- Covers and seals the place where a power lead enters a motor's frame, and helps to grip the lead. Datum: the frame's flat top and its rear end; distances run forward.
- Frame: two M3 threads 15 mm forward, 13 mm to either side, right through its wall and sealed by thread-locker on the screws; plug window from 4.4 to 13.4 mm; earth screw at 6.2 mm, 11.5 mm to one side. The joint at the frame's rear end isn't sealed from outside.
- Gasket gap 0.8 mm.
- Lead: 6.5 mm, leaves forward, its middle 6.1 mm up, through a bush for an 8.5 mm hole with a 1.6 mm neck.
- Saddle on the frame under the lead: 6 mm long, 11 mm wide, 5.6 mm high, centred 21.5 mm forward. Its middle tooth lifts the lead by 0.9 mm.
- Room: 20 mm high, 44 mm wide.
- IP65, 110 °C at the frame. 20,000 a year.

One moulding in flame-retardant glass-filled PBT does three jobs: lid, seal and half of the cord grip.

It is 31.5 mm long, 35 mm wide and 12.2 mm high, with 1.8 mm walls. Its rear runs past the frame's end, so sealing on the outer rim would cross the open joint. An inner wall, 0.6 to 2.4 mm ahead of that end, closes the gasket on the frame alone and still clears the window.

For the grip, two ribs of 1.4 mm come down at the two ends of the saddle and press the lead down by 0.6 mm. With the saddle's tooth pushing up 0.9 mm between them, the lead is bent by 1.5 mm, or 23% of its thickness. The same two screws close lid and grip.

Feet 0.8 mm high round the screws set the gasket's squeeze. The screw pockets break out through the sides. A slide forms the hole for the bush.

CAD program (build123d, mm):

```python
"""Outlet block.

x = 0 is its front face, 28 mm forward of the frame's rear end, and x points forward; z = 0 is its rim, 0.8 mm above the frame's top.
BLOCK_FRONT, SEAL_WALL_AT and the screws' place along count from the motor's mounting face, 97 mm forward of the frame's rear end.
"""

import math
from build123d import *

SIZE = 80
CAST_DRAFT = 1
MOULD_DRAFT = 0.7
PLAY = 0.2  # between the grip's ribs and the saddle
CLEARANCE = {3: 3.4, 4: 4.5}
GASKET_GAP = 0.8  # squeezed by a fifth; a finer seam would not outlast the mouldings' 0.1
STOP_D = 5.4  # feet round the screws, which set that gap
COUNTERBORE = 6
BLOCK_L = 31.5
BLOCK_W = 35
BLOCK_TOP = 53 - SIZE / 2 - GASKET_GAP
BLOCK_TOP_W = 29
BLOCK_FOOT = 2.8
BLOCK_SLOPE = 8.5
BLOCK_WALL = 1.8
BLOCK_FRONT = -69
BLOCK_SCREW_AT = (13, -82)  # across and along
BLOCK_FLOOR = 3.7
BLOCK_LEAD_AT = 5.3
SEAL_WALL_AT = -94.6  # an inner wall shuts the block on the frame, ahead of the joint at the frame's rear end
LEAD_D = 6.5
BUSH_HOLE = 8.5
GRIP_FRONT = -3.5  # from the block's front face, close behind the bush
GRIP_RIB = (14.6, 1.4)  # wide and thick
GRIP_BITE = (0.6, 0.9)  # of ribs and tooth, 23% of the lead
SADDLE = (6, 11, 5.6)
FOOT = (Align.CENTER, Align.CENTER, Align.MIN)
TOP = (Align.CENTER, Align.CENTER, Align.MAX)
BLOCK_SCREWS = [(BLOCK_SCREW_AT[1] - BLOCK_FRONT, side * BLOCK_SCREW_AT[0]) for side in (1, -1)]


def block_body(wall=0):
    """The block's outside, or with a wall its hollow."""
    half, top, below = BLOCK_W / 2 - wall, BLOCK_TOP - wall, 1 if wall else 0
    waist, crown, rear = half - 1.2, BLOCK_TOP_W / 2 - wall, wall - BLOCK_L
    with BuildPart() as body:
        with BuildSketch(Plane.XY.offset(-below)):
            with Locations((-BLOCK_L / 2, 0)):
                RectangleRounded(BLOCK_L - 2 * wall, 2 * half, 2.5 - wall)
        extrude(amount=top + below, taper=CAST_DRAFT)
        with BuildSketch(Plane.YZ) as front:
            side = [(half + 1, -2), (half + 1, BLOCK_FOOT - 2 - wall / 2), (waist, BLOCK_FOOT + 0.6 - wall / 2), (crown, top)]
            Polygon(*side, *[(-y, z) for y, z in side[::-1]], align=None)
            fillet(front.vertices().group_by(Axis.Y)[-1], 0.8)
        extrude(amount=-BLOCK_L, mode=Mode.INTERSECT)
        with BuildSketch(Plane.XZ):
            Polygon((rear - 1, top - BLOCK_SLOPE - 1 + wall / 2), (rear + BLOCK_SLOPE + 1 - wall / 2, top + 1), (rear - 1, top + 1), align=None)
        extrude(amount=BLOCK_W, both=True, mode=Mode.SUBTRACT)
    return body.part


def block_pockets(grow=0, floor=BLOCK_FLOOR):
    """The pockets of the block's two screws, which break out through its sides."""
    with BuildPart() as pockets:
        with BuildSketch(Plane.XY.offset(BLOCK_TOP + 1)):
            with Locations(*[(x, y + math.copysign(3, y)) for x, y in BLOCK_SCREWS]):
                SlotCenterToCenter(6, COUNTERBORE + 0.5 + 2 * grow, rotation=90)
        extrude(amount=floor - BLOCK_TOP - 1, taper=CAST_DRAFT)
    return pockets.part


def block_room(wall=BLOCK_WALL):
    """The block's hollow, which goes round the screws' pockets."""
    return block_body(wall) - block_pockets(wall, -2)


def block_ribs():
    """The sealing wall, and the two ribs of the cord grip, which straddle the saddle"""
    (wide, thick), seal = GRIP_RIB, SEAL_WALL_AT - BLOCK_FRONT - BLOCK_WALL / 2
    with BuildPart() as ribs:
        with BuildSketch():
            with Locations((seal, 0)):
                Rectangle(BLOCK_WALL, BLOCK_W)
            with Locations((GRIP_FRONT - thick / 2, 0), (GRIP_FRONT - SADDLE[0] + thick / 2, 0)):
                Rectangle(thick, wide)
        extrude(amount=BLOCK_TOP, taper=-MOULD_DRAFT)
        with BuildSketch(Plane.YZ):
            with Locations((0, -GASKET_GAP)):
                Trapezoid(SADDLE[1] + 2 * PLAY, SADDLE[2] + PLAY, 90 - CAST_DRAFT, align=FOOT[1:])
            with Locations((0, BLOCK_LEAD_AT - GRIP_BITE[0])):
                Circle(LEAD_D / 2)
        extrude(amount=-BLOCK_L / 2, mode=Mode.SUBTRACT)
    return ribs.part


with BuildPart() as block:
    add(block_body())
    add(block_room() - block_ribs(), mode=Mode.SUBTRACT)
    add(block_pockets(), mode=Mode.SUBTRACT)
    with Locations(*BLOCK_SCREWS):
        Cylinder(STOP_D / 2, GASKET_GAP, align=TOP)
        Cylinder(CLEARANCE[3] / 2, 2 * BLOCK_FLOOR, mode=Mode.SUBTRACT)
    with BuildSketch(Plane.YZ):
        with Locations((0, BLOCK_LEAD_AT)):
            Circle(BUSH_HOLE / 2)
    extrude(amount=-BLOCK_WALL - 1, mode=Mode.SUBTRACT)

result = block.part
```
